We need the two side members of the robot's roof frame. Each one closes the frame between a front and a rear cross bar, and carries the top edge of a side hatch.

Take the middle of the gap between the bars as the datum. The bars are 30 mm square steel tube, and their inner faces are 360 mm either way from it. Our member's top and outer faces must be flush with the bars' top and ends. Three steel tabs, 4 mm thick and 30 mm wide, stay on its outer face for good, at -290, 0 and +290 mm, level with the top. Each takes a hatch screw 21 mm outboard of that face.

Worst load: somebody leans on the hatch with 500 N at the middle tab. The finished frame goes through the coating oven in one piece. 60 a year.

The rail is welded to steel bars and tabs, so it is S235 too. Square tube of 30 mm lies flush with the bars on every side. It gives the tabs no flat face, though: level with the top, their 4 mm stand against the tube's 4 mm corner radius, and touch it only at their lower edge. Each tab needs that groove filled flush with the top over its full 30 mm, and a 3 mm fillet along its underside. 500 N on the screw, 21 mm out, then bends the tab with 10.5 N m at the rail, or about 130 MPa in its 30 × 4 mm. The joint needs both welds, as the groove narrows to nothing at its root and does not fuse right down. With only its upper 2 mm counted, groove and fillet work about 3.75 mm apart and take 2,800 N each, or just under 50 MPa over 30 mm. The tube is sawn square to 720 mm, the distance between the bars.

With 2.5 mm walls the section modulus is about 2,200 mm³. Taken as simply supported, 500 N in the middle gives 500 × 720 / 4 = 90 N m, or about 40 MPa, and the rail sags just under 0.6 mm. The welded ends make it stiffer than that.

Welding closes both ends. One 4 mm hole halfway along lets the hot air out, during welding and again in the oven. It sits in the middle of the outer face, below the centre tab. There is nothing else to machine.

The part in FreeCAD (millimetres):

```python
"""Roof rail, drawn about its own middle: z runs along it, x points out of its outer face and y points down."""

import FreeCAD as App
import Part
from FreeCAD import Vector

TUBE, ROOF_TUBE, TUBE_R = 40, 30, 4
FRAME_WALL = 2.5
HOOP_Y = 370
HOOP_FACE = HOOP_Y + TUBE / 2
X = Vector(1, 0, 0)


def slab(width, r, length):
    box = Part.makeBox(width, width, length, Vector(-width / 2, -width / 2, -length / 2))
    corners = [e for e in box.Edges if e.BoundBox.ZLength > length / 2]
    return box.makeFillet(r, corners)


def square_tube(size, wall, length):
    return slab(size, TUBE_R, length).cut(slab(size - 2 * wall, TUBE_R - wall, length))


size = ROOF_TUBE
length = 2 * (HOOP_FACE - ROOF_TUBE)
wall = FRAME_WALL

tube = square_tube(size, wall, length)
hole = Part.makeCylinder(4 / 2, 5 + 0.5, Vector(size / 2 - 5, 0, 0), X)

result = tube.cut(hole)
Part.show(result)
```
